Back and both ends of a box that houses a 12 V lead battery and carries an antenna mast on its lid. Datum: middle of the box at this part's lower edge; x along the box, y to the front, z up, mm.

Inside stand the floor plate (z 0 to 10) and the lid's plate (z 264 to 274), both 249.6 x 104, with their backs at y -55. Each has M4 threads in its back edge at x -100, 0 and 100, at half its thickness. A flat cover closes the front at y 49.

Left end: rocker switch, cut-out 19.1 high x 12.8, at y 0, z 181; 8 mm charging socket at y 0, z 211. Right end: 8 mm antenna stud at y -22 and 20 mm data socket at y 18, both at z 206.

The battery is charged inside and may give off gas. Gusts put 10 N m into the lid. Yearly need: 60.

One sheet folded to a U makes all three sides, with no joint at the rear corners. I take 5052-H32, 2 mm thick, because it folds at an inside radius of 2 without cracking. The sheet is 274 high, and the U is 254 wide outside.

Strength is no issue: 10 N m across about 100 mm of depth is 100 N up one side and down the other. Six M4 screws in 4.5 holes fix the back to the two plates, which also keep the U square.

Gas must not gather under the lid. Eight slots, 30 x 3, are cut in the right end, four near the floor and four just under the lid's plate, so air enters low and leaves high. All openings are laser-cut in the flat, with 0.3 of clearance for the round sockets and the antenna. The wall is powder-coated after folding, with the switch's cut-out masked: 0.07 of coat on each edge would narrow it to about 18.96 x 12.66, and the switch's body is 19 x 12.7.

The part in build123d (millimetres):

```python
"""Box wall. Air enters low and leaves under the lid, so that no gas gathers while the battery is charged.

Here z counts from the ground, 9 mm below the wall's lower edge: z 9 is the brief's z 0.
"""

from build123d import *

RUN = 0.3  # the holes for the round sockets and the antenna are so much wider than their threads
CLEAR = {2.2: 2.5, 3: 3.4, 4: 4.5, 5: 5.5, 6: 6.6}  # ISO 273, medium
BOX_L = 254
BOX_W = 114
BOX_H = 291
LID_T = 8
BOX_WALL = 2
BOX_PLATE = 10
BOX_COVER = 8
BOX_SCREWS_X = (-100, 0, 100)
BOX_BEND = 2
LEG_T = 8
LEG_WASHER_T = 1
BOX_SWITCH_Z = 190
JACK_Z = 220
JACK_D = 8
END_Y, END_Z, VENT_L, VENT_W, BOX_VENTS_Z = (-22, 18), 215, 30, 3, (31, 37, 256, 262)  # console antenna, data socket and vents in the far end
DATA_THREAD = 20
CUT = Mode.SUBTRACT
ON_FLOOR = (Align.CENTER, Align.CENTER, Align.MIN)


def facing(at, way, x=None):
    """A place whose z axis points that way."""
    return Plane(at, x_dir=x, z_dir=way).location


def boss(place, d, z0, z1, mode=Mode.ADD):
    with Locations(place * Pos(0, 0, min(z0, z1))):
        Cylinder(d / 2, abs(z1 - z0), align=ON_FLOOR, mode=mode)


def bore(place, d, z0, z1):
    boss(place, d, z0, z1, CUT)


AFT, ACROSS, UP = Vector(0, 1, 0), Vector(1, 0, 0), Vector(0, 0, 1)


def across(x, y, z):
    """A place whose z axis points along x; its own x is y, its own y is z."""
    return facing((x, y, z), ACROSS, AFT)


LID_Z = BOX_H - LID_T
INSIDE_X, INSIDE_Y = BOX_L / 2 - BOX_WALL, (BOX_WALL - BOX_W / 2, BOX_W / 2 - BOX_COVER)
FLOOR_Z = LEG_T + LEG_WASHER_T
SIDE_H = LID_Z - FLOOR_Z
BOX_SCREWS_Z = (FLOOR_Z + BOX_PLATE / 2, LID_Z - BOX_PLATE / 2)
BOX_SWITCH = facing((-BOX_L / 2, 0, BOX_SWITCH_Z), -ACROSS, UP)
JACK = facing((-BOX_L / 2, 0, JACK_Z), -ACROSS, UP)
ANTENNA_SEAT, LINK_SEAT = (across(BOX_L / 2, y, END_Z) for y in END_Y)
ROCKER_CUT_OUT = (19.1, 12.8)


def edge_seats(z, out=(0, 0)):
    """Where the screws of wall and cover meet a plate's two long edges."""
    return [facing((x, y + side * more, z), (0, side, 0)) for y, side, more in zip(INSIDE_Y, (-1, 1), out) for x in BOX_SCREWS_X]


def folded(corners, thickness, radius):
    """The edge of a sheet that is bent square at each corner; the corners lie on its middle."""
    with BuildSketch() as edge:
        with BuildLine():
            FilletPolyline(*corners, radius=radius + thickness / 2)
        trace(line_width=thickness)
    return edge.sketch


x, y = INSIDE_X + BOX_WALL / 2, INSIDE_Y[0] - BOX_WALL / 2
with BuildPart() as part:
    extrude(Plane.XY.offset(FLOOR_Z) * folded([(-x, INSIDE_Y[1]), (-x, y), (x, y), (x, INSIDE_Y[1])], BOX_WALL, BOX_BEND), SIDE_H, dir=UP)
    for z in BOX_SCREWS_Z:
        for seat in edge_seats(z)[:3]:
            bore(seat, CLEAR[4], 0, BOX_WALL)
    with BuildSketch(Plane(BOX_SWITCH)):
        Rectangle(*ROCKER_CUT_OUT)
    extrude(amount=-BOX_WALL, mode=CUT)
    for seat, d in ((JACK, JACK_D), (ANTENNA_SEAT, JACK_D), (LINK_SEAT, DATA_THREAD)):
        bore(seat, d + RUN, -BOX_WALL, 0)
    with BuildSketch(Plane.YZ.offset(BOX_L / 2)):
        with Locations(*((y, z) for y in END_Y for z in BOX_VENTS_Z)):
            SlotOverall(VENT_L, VENT_W)
    extrude(amount=-BOX_WALL, mode=CUT)

result = part.part
```
